Where two links of a robot arm turn against each other, a narrow gap stays open all round. Something should fill it, so that crumbs and fingernails stay out and the links can't scrape.
- The gap is 1 mm wide, between two flat faces of Ø90.
- A Ø79.96 spigot passes through the middle.
- One face is painted aluminium. The other is aluminium up to Ø86 and the end of a rubber band outside that.
- The links turn at up to 180°/s. The joint's own bearing carries all load.
- It must run dry for the joint's life and must not stand out beyond the links.
- 40 a year.

Nothing presses on this ring, so it only has to be slippery, clean and thinner than the gap. Acetal slides dry on paint and rubber. At 180°/s the rim moves at only 0.14 m/s, so heat is no concern.

I make it 0.8 mm thick. That fills most of the 1 mm gap and leaves 0.2 mm, so it floats and can't brake the joint. The bore is 80.6 mm, 0.3 mm clear of the spigot all round, which centres it well enough. The outside is 89 mm: it stays 0.5 mm inside the links' surface, and with its play still doesn't stand out.

A flat ring like this is laser-cut from sheet, with no tool to pay for. It has no split, because it is slipped over the spigot before the links are joined.

CAD program (build123d, mm):

```python
"""Large slide ring."""

import math
from dataclasses import dataclass
from build123d import *

SEAM_GAP = 1
BAND_WALL = 2
SEAM_WALL = 3
PLATE = 3
CUP_FLANGE = 2.5
CUP_BACK = 7
WINDING = 3
WINDING_AIR = (1, 1.5)
HUB = 8.5
STAR_TIP = 14.8
POST_HIGH = 10
POST_STUD = 4
BRIDGE = 3
BOARD_POSTS = {"Board post": (POST_HIGH, POST_STUD, 7), "Upper board post": (8, 6, 5)}   # under the bridge and on it: height, stud, depth of the thread
SLEEVE = (4, 3, 12, 8)                  # round the motor's wires: outside, bore, length, height over the cup
BOARD_Z = POST_HIGH + BRIDGE + BOARD_POSTS["Upper board post"][0]


@dataclass(frozen=True)
class Size:
    """One size of joint. Its origin is where barrel and port cross; +z points to the cap, +x along the port."""
    name: str
    d: float            # barrel
    front: float        # z of the barrel's output end
    port: float         # x of the port's end
    rim: float          # z of the slanted rim on the axis
    slant: float        # degrees of the rim
    top: float          # z of the cap's top
    band: float         # width of a seam
    seam: tuple         # radial screws: thread, count
    gear: tuple         # outside, length, ring bolt circle, output ring, output bolt circle, flexspline
    gear_screws: tuple  # thread, count, length in the ring
    motor: tuple        # stator outside, length of its stack, rotor outside, rotor bore
    board: tuple        # outside, circle of its posts
    drive: tuple        # rated and peak Nm, each the lesser of what the gear bears and the motor gives at 70% efficiency; degrees a second
    spring: tuple       # turns, free height and newtons of the clutch's spring; dry bronze on steel then slips at the joint's peak torque

    band_seat = property(lambda s: s.d - 2 * BAND_WALL)
    spigot = property(lambda s: s.band_seat - 2 * SEAM_WALL)
    mouth = property(lambda s: s.front - SEAM_GAP)          # where the next link begins
    gear_back = property(lambda s: s.front + s.gear[1])
    ledge = property(lambda s: s.gear_back + PLATE + CUP_FLANGE)
    cup_d = property(lambda s: s.motor[0] + 6)
    stator = property(lambda s: s.gear_back + HUB + WINDING_AIR[0])
    stack = property(lambda s: s.stator + WINDING)
    stack_end = property(lambda s: s.stack + s.motor[1])
    wall = property(lambda s: s.stack_end + WINDING + WINDING_AIR[1])
    back = property(lambda s: s.wall + CUP_BACK)
    lead_r = property(lambda s: max(s.motor[0] / 2 - 3, STAR_TIP + SLEEVE[0] / 2 + 1.2))
    board_z = property(lambda s: s.back + BOARD_Z)


LARGE = Size("Large", 90, -62, 57, 38, 12, 55, 8, (3, 12), (80, 32.5, 74, 66, 54, 43), (3, 8, 40), (60, 31, 36, 26), (58, 47), (48, 56, 180), (8, 3.3, 110))
ADD = Mode.ADD
CUT = Mode.SUBTRACT


def sin(a):
    return math.sin(math.radians(a))


def tan(a):
    return math.tan(math.radians(a))


def frame(origin, z, x=None):
    return Location(Plane(origin, x_dir=x, z_dir=z))


def outline(corners):
    """A face through corners (x, y). A third number breaks the corner: a chamfer if positive, a radius if negative."""
    runs = []
    for a, b, c in zip(corners[-1:] + corners[:-1], corners, corners[1:] + corners[:1]):
        p, size = Vector(*b[:2]), b[2] if len(b) > 2 else 0
        u, v = (Vector(*a[:2]) - p).normalized(), (Vector(*c[:2]) - p).normalized()
        half = u.get_angle(v) / 2
        back = size if size >= 0 else -size / tan(half)
        crown = [p + (u + v).normalized() * -size * (1 / sin(half) - 1)] if size < 0 else []
        runs.append([p + u * back, *crown, p + v * back] if size else [p])
    edges = []
    for run, following in zip(runs, runs[1:] + runs[:1]):
        if len(run) > 1:
            edges.append(Edge.make_three_point_arc(*run) if len(run) == 3 else Edge.make_line(*run))
        if (following[0] - run[-1]).length > 1e-6:
            edges.append(Edge.make_line(run[-1], following[0]))
    return Face(Wire(edges))


def oblong(x0, x1, y0, y1, corner=0):
    return [(x0, y0, corner), (x1, y0, corner), (x1, y1, corner), (x0, y1, corner)]


def turn(section, mode=ADD, on=Location()):
    """Revolves the half section (r, z) about the z axis of on."""
    revolve(on * (Plane.XZ * outline(section)), Axis.Z.located(on), mode=mode)


def ring_section(outside, bore, z0, z1, edge=0):
    return oblong(bore / 2, outside / 2, z0, z1, edge)


def drill(bores):
    cutters = []
    for b in bores:
        r = b.d / 2
        mouth = [(b.sink / 2 + 1, -1), (r, b.sink / 2 - r)] if b.sink else [(b.tap / 2, 0), (b.tap / 2, b.tap_depth), (r, b.tap_depth)] if b.tap else [(r, 0)]
        section = outline([(0, mouth[0][1]), *mouth, (r, b.depth), (0, b.depth + 0.6 * r)])
        cutters.append(frame(b.at, b.along) * Solid.revolve(Plane.XZ * section, 360, Axis.Z))
    add(cutters, mode=CUT)


def turned(section, bores=()):
    with BuildPart() as p:
        turn(section)
        if bores:
            drill(bores)
    return p.part


def slide_ring_sizes(s):
    return s.d - 1, s.spigot + 0.6, 0.8


s = LARGE

outside, bore, thick = slide_ring_sizes(s)

result = turned(ring_section(outside, bore, 0, thick))
```
